We need a cover for the underside of a bench robot's hollow cast foot. It keeps hands and dirt out of the belt room while the robot is carried, and comes off whenever the belt is tensioned.

It lies in a recess 234 × 136 mm with R10 corners, 5 mm deep from the foot's underside. Take the recess's centre as datum, x along the long side toward the rear. The recess floor is a ledge 10 mm wide in front and 12 mm behind, with one short ledge halfway along each side; the rest is open. At x = −91 to −9 and x = 15 to 97 the foot is hollowed 9 mm deep from its underside, out to 24 mm beyond each long side of the recess. M3 threads, 6 mm deep, are at x = −111.5, y = ±18 and at x = 111, y = ±40.

The foot stands flat on a table, so nothing may project below it. The only load is a hand's push. Dry indoor use. We build 100 robots a year, with one cover each.

The depth of the recess settles the thickness. An M3 pan head is about 2.5 mm high, so on a 2 mm sheet it ends 4.5 mm below the ledge and stays 0.5 mm inside the foot. On a 3 mm sheet it would stand proud and the foot would rock.

I cut the plate flat from 5052-H32 aluminium by laser. It needs no bends, because the ledges hold it at both ends and halfway along, and it does not rust if the table is wiped wet.

The outline is 233 × 135 mm with R9.5 corners, which leaves 0.5 mm all round, so it drops into a machined recess without fitting. The four holes are 3.4 mm for M3. The front pair sits 5 mm from the edge, the rear pair 5.5 mm.

A bare plate would stop a hand but not dirt. Its top lies 5 mm above the foot's underside and the hollows beside it are 9 mm deep, so four gaps 82 mm long and 4 mm high would lead over its long edges into the belt room. I close them with four strips of soft self-adhesive polyurethane foam, 82 × 8 mm and 6 mm thick, on the plate's top along these edges, where the hollows' ceiling squeezes them to 4 mm. Such foam takes some 5 kPa to squeeze by a third, so the four push with 4 × 82 × 8 mm² × 0.005 N/mm² = 13 N. That bows the plate about 0.3 mm off the short ledges, and it still lies 2.7 mm inside the foot. The strips are bought and stuck on once the plate is cut, so the model below is the plate alone.

The part in CadQuery (millimetres):

```python
"""Floor plate. x = 0 lies 71 mm in front of the recess's centre, and z = 0 is the plate's underside."""

import cadquery as cq

CLEAR = {3: 3.4, 4: 4.5, 5: 5.5, 6: 6.6, 8: 9}  # ISO 273 medium


def both_sides(*spots):
    return [(x, side * y) for x, y in spots for side in (1, -1)]


FLOOR_PLATE = ((-46, 188), 136, 10)
FLOOR_PLATE_T = 2
FLOOR_SCREWS = both_sides((-40.5, 18), (182, 40))


def floor_plate(play=0):
    (x0, x1), wide, corner = FLOOR_PLATE
    return (
        cq.Workplane("XY")
        .center((x0 + x1) / 2, 0)
        .rect(x1 - x0 - 2 * play, wide - 2 * play)
        .extrude(FLOOR_PLATE_T)
        .edges("|Z")
        .fillet(corner - play)
    )


screw_holes = cq.Workplane("XY").pushPoints(FLOOR_SCREWS).circle(CLEAR[3] / 2).extrude(FLOOR_PLATE_T)
plate = floor_plate(0.5).cut(screw_holes)

# Four foam strips, 82 x 8 and 6 thick, are stuck on its top afterwards, flush with the long edges, at x = -20 to 62 and 86 to 168.
result = plate
```
